Two power converters in a sealed underwater hull lose 90 W between them, about three quarters of it in the larger. This part carries them and leads their heat to the hull's end cap, which the sea cools.

- Datums: the cap's inner face, and the top of a sheet tray that runs out from it.
- Cap: four M5 threads, 37.5 mm to either side of the middle, 7 and 23 mm above the tray.
- Tray: four M4 screws from below, 12 mm to either side of the middle, 40 and 180 mm from the cap.
- Converter baseplates: 117 × 61 mm with M3 screws at 107 × 50.8 mm, and 58 × 61 mm with M3 screws at 48 × 50.8 mm.
- The temperature may fall by no more than 35 K along the part.
- All of it passes through a 150 mm round opening, whose axis is 56 mm above the tray.
- Five a year.

Heat must travel along the part, so cross-section matters more than surface. I mill a solid bar of 6061-T6, 64 mm wide and 30 mm high. The larger converter sits next to the cap, centred 73 mm from it, because it loses most. The smaller is centred at 164 mm.

With 167 W/mK and 1,920 mm², the drop to the far converter is (90 × 0.073 + 22.5 × 0.091)/(167 × 0.00192) = 27 K. A bar half as high would double that and miss the limit.

The bar ends in a foot 86 mm wide and 12 mm thick, which takes the four cap screws and spreads the heat into the cap. Its lower corners lie 71 mm from the opening's axis, inside the 75 mm radius. Just behind the foot the bar narrows to 55 mm, which gives the screw heads room but leaves the nearest converter screws only 0.6 mm of wall.

The faces stay bare metal for heat paste.

The model, in CadQuery:

```python
"""Heat bridge. Leads the converters' 90 W to the rear cap and the sea, through heat paste: their baseplates run about 40 K above the water.
x = 0 is the cap's inner face; z = 0 is the tray's underside, 2 mm below its top."""

from math import radians, tan
import cadquery as cq

PITCH = {3: 0.5, 4: 0.7}
CLEAR = {5: 5.5}
TRAY_T = 2
BRIDGE_L, BRIDGE_W, BRIDGE_H, BRIDGE_FOOT_W, BRIDGE_FOOT_T = 194, 64, 30, 86, 12
BRIDGE_SCREWS, TRAY_SCREWS = [(y, z) for y in (-37.5, 37.5) for z in (9, 25)], [(x, y) for x in (40, 180) for y in (-12, 12)]
BRICKS = {"Thrust converter": (73, 117), "Tool converter": (164, 58)}
SIDES = (-1, 1)


def tap_drill(m):
    return round(m - PITCH[m] + 0.02, 1)


def tapped(plane, m, depth, spots):
    """Blind threads, cut along the plane's normal; the tap drill runs two and a half pitches further and ends in the drill's point."""
    r = tap_drill(m) / 2
    drilled = depth + 2.5 * PITCH[m]
    tool = (
        cq.Workplane("XZ")
        .polyline([(0, 0), (m / 2, 0), (m / 2, depth), (r, depth), (r, drilled), (0, drilled + r / tan(radians(59)))])
        .close()
        .revolve(360, (0, 0, 0), (0, 1, 0))
        .val()
    )
    return cq.Workplane(plane).pushPoints(spots).eachpoint(lambda at: tool.moved(at), True)


def brick_screws(length):
    return [(x * (length - 10) / 2, y * 25.4) for x in SIDES for y in SIDES]


edge = [(0, BRIDGE_FOOT_W / 2), (BRIDGE_FOOT_T, BRIDGE_FOOT_W / 2), (BRIDGE_FOOT_T, BRIDGE_W / 2 - 4.5), (BRIDGE_FOOT_T + 9, BRIDGE_W / 2 - 4.5),
        (BRIDGE_FOOT_T + 18, BRIDGE_W / 2), (BRIDGE_L, BRIDGE_W / 2)]
underside = cq.Plane((0, 0, TRAY_T), (1, 0, 0), (0, 0, 1))
top = cq.Plane((0, 0, TRAY_T + BRIDGE_H), (1, 0, 0), (0, 0, -1))

piece = (
    cq.Workplane(underside)
    .polyline(edge + [(x, -y) for x, y in edge[::-1]])
    .close()
    .extrude(BRIDGE_H)
)
# the screw heads' reliefs behind the foot
piece = (
    piece.edges("|Z")
    .edges(cq.selectors.BoxSelector((BRIDGE_FOOT_T - 1, -BRIDGE_W / 2 + 4, 0), (BRIDGE_FOOT_T + 10, BRIDGE_W / 2 - 4, 40)))
    .fillet(4.2)
)
piece = piece.cut(cq.Workplane("YZ").pushPoints(BRIDGE_SCREWS).circle(CLEAR[5] / 2).extrude(BRIDGE_FOOT_T))
piece = piece.cut(tapped(underside, 4, 8, TRAY_SCREWS))
for x, length in BRICKS.values():
    piece = piece.cut(tapped(top, 3, 9, [(x + dx, dy) for dx, dy in brick_screws(length)]))

result = piece
```
